Long round work on a small router is supported at its free end by a sliding quill. This body guides the quill. Datum: the quill's axis at the body's middle; x right, y toward the work, z up.

- Quill: 21.96 mm diameter, 52 mm long, 15 mm travel. Its nose is at y 32 when drawn in. It has a keyway 4.2 mm wide on its left side; a fixed M4 key screw at y 0 must run in it.
- A thumb screw, M5 x 20, must clamp the quill by hand from the right, clear of the keyway.
- The body stands on a base at z −21, with holes for M4 screws at x ±25.5, y ±23; they reach in 8.2 mm.
- An end plate closes the face at y −30, with M4 screws at x ±19.5, z ±7; they too reach in 8.2 mm.
- Load: 150 N across the axis, up to 51 mm in front of the body.
- The top must stay below z 38, where the router's head passes.
- 800 a year.

A side load 51 mm out in front asks for a long guide, so the body is 60 mm long with one 22 mm H7 bore through it. That leaves 0.04 to 0.06 mm for the quill to slide. Drawn in, the quill is held over 50 mm; fully out, where that load acts, over only 35 mm. There its play lets the loaded point swing about 0.1 mm each way, so the thumb screw must be tight before any cut.

The section is the same all along, so it is extruded in 6063 with a 19 mm core, then faced and bored. The foot is 66 mm wide for the base screws. Above it the body is 60 mm wide, which leaves 19 mm of wall on each side of the bore. The key screw's M4 thread uses the left wall at y 0, and the clamp's M5 thread the right one at y 12. Both get a long hold in soft metal.

The upper edges step in and slope to a top 26 mm wide at z 27, well under the passing head.

The model, in FreeCAD:

```python
"""Tailstock body."""

import math
import FreeCAD as App
import Part
from FreeCAD import Vector

PITCH = {3: 0.5, 4: 0.7, 5: 0.8, 6: 1, 8: 1.25}  # ISO coarse threads
TAP_DRILL = {3: 2.5, 4: 3.3, 5: 4.2, 6: 5, 8: 6.8}
LEAD_IN = 0.5  # chamfer at the mouth of each seat
DRILL_POINT = 140
SHOE_H = 18
CENTRE_H = 39
AXIS_H = CENTRE_H - SHOE_H
BODY_L, BODY_W, BODY_H, BODY_FOOT_W, BODY_FOOT_H, BODY_LEDGE_H, BODY_LEDGE_W, BODY_TOP_W = 60, 60, 48, 66, 9, 36, 42, 26
BODY_BOLTS = [(u * 25.5, v * 23) for u in (-1, 1) for v in (-1, 1)]
FACE_BOLTS = [(u * 19.5, v * 7) for u in (-1, 1) for v in (-1, 1)]  # from the axis
QUILL_BORE = 22
LOCK_Y = 12
UP = Vector(0, 0, 1)
RIGHT = Vector(1, 0, 0)
LEFT = Vector(-1, 0, 0)
REAR = Vector(0, 1, 0)


def both_sides(half):
    """A symmetric outline from its right half, listed from the bottom up."""
    return [*half, *[(-x, y) for x, y in reversed(half) if x]]


def thread_depth(m, screw_in):
    """The length of thread for a screw that goes in by screw_in."""
    return math.ceil(2 * (screw_in + 1.5 * PITCH[m])) / 2


def drilled(d, depth, points, along):
    return [Part.makeCylinder(d / 2, depth, Vector(*p), along) for p in points]


def tapped(m, screw_in, points, along):
    """A blind thread for a screw that goes in by screw_in."""
    thread = thread_depth(m, screw_in)
    depth = math.ceil(2 * (thread + 1.7 * PITCH[m])) / 2
    core = TAP_DRILL[m]
    point = core / 2 / math.tan(math.radians(DRILL_POINT / 2))
    tools = []
    for p in points:
        mouth = Vector(*p)
        tool = Part.makeCylinder(m / 2, thread, mouth, along)
        tools.append(tool.multiFuse([
            Part.makeCylinder(core / 2, depth, mouth, along),
            Part.makeCone(core / 2, 0, point, mouth + along * depth, along),
        ]))
    return tools


def bored(d, depth, points, along):
    """A hole bored through to size, with a lead-in."""
    return [
        Part.makeCylinder(d / 2, depth, Vector(*p), along).fuse(
            Part.makeCone(d / 2 + LEAD_IN, d / 2, LEAD_IN, Vector(*p), along))
        for p in points
    ]


BODY_OUTLINE = both_sides([(x / 2, z - AXIS_H) for x, z in (
    (BODY_FOOT_W, 0), (BODY_FOOT_W, BODY_FOOT_H), (BODY_W, BODY_FOOT_H + 3), (BODY_W, BODY_LEDGE_H), (BODY_LEDGE_W, BODY_LEDGE_H),
    (BODY_TOP_W, BODY_H))])
BODY_HOLES = [
    *drilled(TAP_DRILL[4], BODY_LEDGE_H, [(x, y, -AXIS_H) for x, y in BODY_BOLTS], UP),
    *drilled(4, thread_depth(4, 8.2), [(x, y, -AXIS_H) for x, y in BODY_BOLTS], UP),
    *tapped(4, 8.2, [(x, -BODY_L / 2, z) for x, z in FACE_BOLTS], REAR),
]
BODY_WALL = (BODY_W - QUILL_BORE) / 2
TAILSTOCK_HOLES = [
    *BODY_HOLES,
    *bored(QUILL_BORE, BODY_L, [(0, -BODY_L / 2, 0)], REAR),
    *drilled(4, BODY_WALL + 1, [(-BODY_W / 2, 0, 0)], RIGHT),
    *drilled(5, BODY_WALL + 1, [(BODY_W / 2, LOCK_Y, 0)], LEFT),
]


def body_profile():
    points = [Vector(x, -BODY_L / 2, z) for x, z in BODY_OUTLINE]
    return Part.Face(Part.makePolygon(points + points[:1]))


body = body_profile().extrude(REAR * BODY_L)
for hole in TAILSTOCK_HOLES:
    body = body.cut(hole)

result = body.removeSplitter()
Part.show(result)
```
